Needed: the antenna on a toy robot's head, 100,000 a year. Children will pull it, bend it and lift the toy by it, and it is the first thing to hit the carton in a drop.

Take the top of the head's crown as zero, on its axis. The crown is 1.2 mm thick with a 14.6 mm hole. From the hole's edge its underside curves down on a 42.8 mm radius. Inside, four 2.2 mm studs hang down on a 9.8 mm radius, at 45° to the front; they are headed over at −3.6 mm. A ball 13.3 mm across is moulded onto the antenna's tip afterwards, centred 21.2 mm up and 25.1 mm to the rear. Ball and antenna are then fitted from inside the head, ball first.

It must hold a 90 N pull in any direction without a piece coming off, and it must not poke an eye.

A stiff antenna would snap in the carton or hurt someone, so it has to be rubbery, yet hold 90 N. TPU does both and can be injection moulded; silicone tears too easily.

The stalk is 3.9 mm thick, which gives 90/11.9 = 7.5 MPa, well within TPU. It bends back on a 27.3 mm radius to the ball's place and ends in a knob 5.9 mm across. The ball is moulded round the knob, so it is held by shape as well as by fusing.

Since it is fitted from inside, I give it a flange 25 mm across, far wider than the hole. An upward pull presses the flange against the crown and does not load the studs. A sideways pull tilts the flange and loads some of them, which needs a test. The flange follows the crown's inside and is about 2.4 mm thick, as the stud heads require. A 14.4 mm foot fills the hole.

The tool parts in the plane of the bend, and a slide from below forms the flange's holes.

The model, in FreeCAD:

```python
"""Antenna. It goes through the crown from inside, ball first, so that a pull bears on its flange.

The top of the crown is at z = 170.3 here, and the robot's rear is toward +y.
"""

import FreeCAD as App
import Part
from FreeCAD import Vector
from math import atan2, cos, degrees, radians, sin, tan

deck_top = 89.5
dome_r, dome_top, dome_round, dome_draft = 51.6, 170.3, 44, 0.8
dome_wall = 1.2
foot_d = 14.4
flange_d, flange_z, flange_circle, flange_stud = 25, 166.7, 9.8, (2.2, 4.6, 0.8)  # the antenna's flange inside the crown; stud, head and its height
stalk_d, stalk_bend, stalk_centre = 3.9, 27.3, (26.8, 164.2)
ball_angle = 93.5


def lean(height, angle):
    return height * tan(radians(angle))


def polar(r, angle, centre=(0, 0)):
    return (centre[0] + r * cos(radians(angle)), centre[1] + r * sin(radians(angle)))


def pin(d, tip, root, angle):
    """A drafted boss or core pin along z, d across at its tip."""
    height = abs(root - tip)
    return Part.makeCone(d / 2, d / 2 + lean(height, angle), height, Vector(0, 0, tip), Vector(0, 0, root - tip))


def dome_body(inset):
    bottom, top = deck_top - 5, dome_top - inset
    radius = lambda z: dome_r - inset - lean(z - deck_top, dome_draft)
    bend = dome_round - inset
    centre = (radius(top) - bend / tan(radians(45 + dome_draft / 2)), top - bend)

    def on_round(angle):
        r, z = polar(bend, angle, centre)
        return Vector(r, 0, z)

    wall_end, middle, top_end = [on_round(a) for a in (dome_draft, 45 + dome_draft / 2, 90)]
    sides = Part.makePolygon([top_end, Vector(0, 0, top), Vector(0, 0, bottom), Vector(radius(bottom), 0, bottom), wall_end])
    profile = Part.Wire(sides.Edges + [Part.Arc(wall_end, middle, top_end).toShape()])
    return Part.Face(profile).revolve(Vector(0, 0, 0), Vector(0, 0, 1), 360)


def foot():
    """The antenna's foot, which fills the hole in the crown from inside."""
    return pin(foot_d, dome_top, flange_z, 3)


def flange_places():
    return [polar(flange_circle, 45 + 90 * k) for k in range(4)]


def flange_holes():
    height = dome_top - dome_wall - flange_z
    return [Part.makeCylinder((flange_stud[0] + 0.2) / 2, height, Vector(x, y, flange_z)) for x, y in flange_places()]


def stalk():
    """The antenna's stalk, which leans back and ends in a knob inside the ball."""
    start = 180 - degrees(atan2(dome_top - dome_wall / 3 - stalk_centre[1], stalk_centre[0])) + 0.6
    tangent = Vector(0, sin(radians(start)), -cos(radians(start)))
    circle = Part.Circle(Vector(0, *polar(stalk_bend, start, stalk_centre)), tangent, stalk_d / 2)
    section = Part.Face(Part.Wire([circle.toShape()]))
    rod = section.revolve(Vector(0, *stalk_centre), Vector(-1, 0, 0), start - ball_angle)
    ball = Part.makeSphere(stalk_d / 2 + 1, ball_centre(), Vector(1, 0, 0))
    return rod.fuse(ball)


def ball_centre():
    return Vector(0, *polar(stalk_bend, ball_angle, stalk_centre))


antenna = pin(flange_d, dome_top, flange_z, 3).common(dome_body(dome_wall))
cap = Part.makeCone(foot_d / 2, 0, lean(foot_d / 2, 1), Vector(0, 0, dome_top))
antenna = antenna.fuse(foot()).fuse(cap).fuse(stalk())
for hole in flange_holes():
    antenna = antenna.cut(hole)

result = antenna.removeSplitter()
Part.show(result)
```
